One of two cargo hooks on a lifting drone hangs from the rim of the hull by this member, which also serves as a rear foot. Heights count from the deck. A bracket with a 45.12 mm bore holds it from 62 to 172 mm, with M16 threads on two opposite sides at 95 and 140 mm. The hook's housing has a bore of the same size, closed at -310 mm, and two 10 mm pins at -293 mm, which come in from the same two sides as the bracket's threads and end 11 mm from the middle. A 20 mm release rod must slide down the middle from an actuator on top. The load pulls 11 kN down and, because the slings spread, 6 kN sideways at -367 mm. It works outdoors, and 24 are needed a year.

The release rod has to pass through the middle, so the member is a tube. It is sawn from 50 mm bar of 42CrMo4, deep-drilled, turned to 45 mm outside with a 12 mm wall, and zinc plated. Drawn tube would save the drilling, but at 45 mm it may come 0.2 mm over size, and the bores in bracket and hook leave only 0.12 mm. The 21 mm bore leaves half a millimetre round the rod. Its length is 482 mm, from the bracket's top to the floor of the hook's socket.

The sideways pull decides the wall, not the weight. At the bracket's lower edge 6 kN × 429 mm = 2.6 kN m, which gives about 300 MPa.

Four 12 mm holes take the points of screws in the bracket, so the load hangs on steel in shear and not on friction. At the lower pair the moment has fallen to 1.8 kN m, but the holes leave only 4.9 cm³ of section modulus, so the stress there is about 370 MPa. That is the weakest place. A 10 mm cross hole near the bottom takes the hook's pins.

CAD program (build123d, mm):

```python
"""Hanger. A tube with the latch inside it; heights from the deck."""

from build123d import *

RUNNING = 0.03
SHIN_END = -295
FOOT_H = 85
SOLE_T = 10
DOG = (12, 8, 25)
HANGER_D = 45
HANGER_T = 12
BRACKET_Z = (62, 172)
BRACKET_ROWS = (95, 140)
BELL_SEAT_Z = 80
BELL_PIN_Z = 97
BELL_PIN = (10, 20)
DOWN = (Align.CENTER, Align.CENTER, Align.MAX)
OUTWARD = Plane.YZ.location  # a piece's z along +x, its y up
SIDEWAYS = Rot(-90, 0, 0)  # a piece's z along +y


def spin(a):
    return Rot(0, 0, a)


def around(count, start=0, place=Pos()):
    """One place, repeated evenly about z."""
    return [spin(start + 360 * k / count) * place for k in range(count)]


SOLE_Z = SHIN_END - FOOT_H - SOLE_T
HANGER_L = BRACKET_Z[1] - SOLE_Z - BELL_SEAT_Z
HANGER_DOGS = [at for z in BRACKET_ROWS for at in around(2, 90, Pos(HANGER_D / 2, 0, z) * OUTWARD)]


def hole(d, depth):
    """A plain hole, down from each current place."""
    Cylinder(d / 2, depth, align=DOWN, mode=Mode.SUBTRACT)


with BuildPart() as hanger:
    with Locations((0, 0, BRACKET_Z[1])):
        Cylinder(HANGER_D / 2, HANGER_L, align=DOWN)
        hole(HANGER_D - 2 * HANGER_T, HANGER_L)
    with Locations(*HANGER_DOGS):
        hole(DOG[0] + RUNNING, HANGER_D / 2)
    with Locations(Pos(0, 0, SOLE_Z + BELL_PIN_Z) * SIDEWAYS):
        Cylinder(BELL_PIN[0] / 2, HANGER_D, mode=Mode.SUBTRACT)

result = hanger.part
```
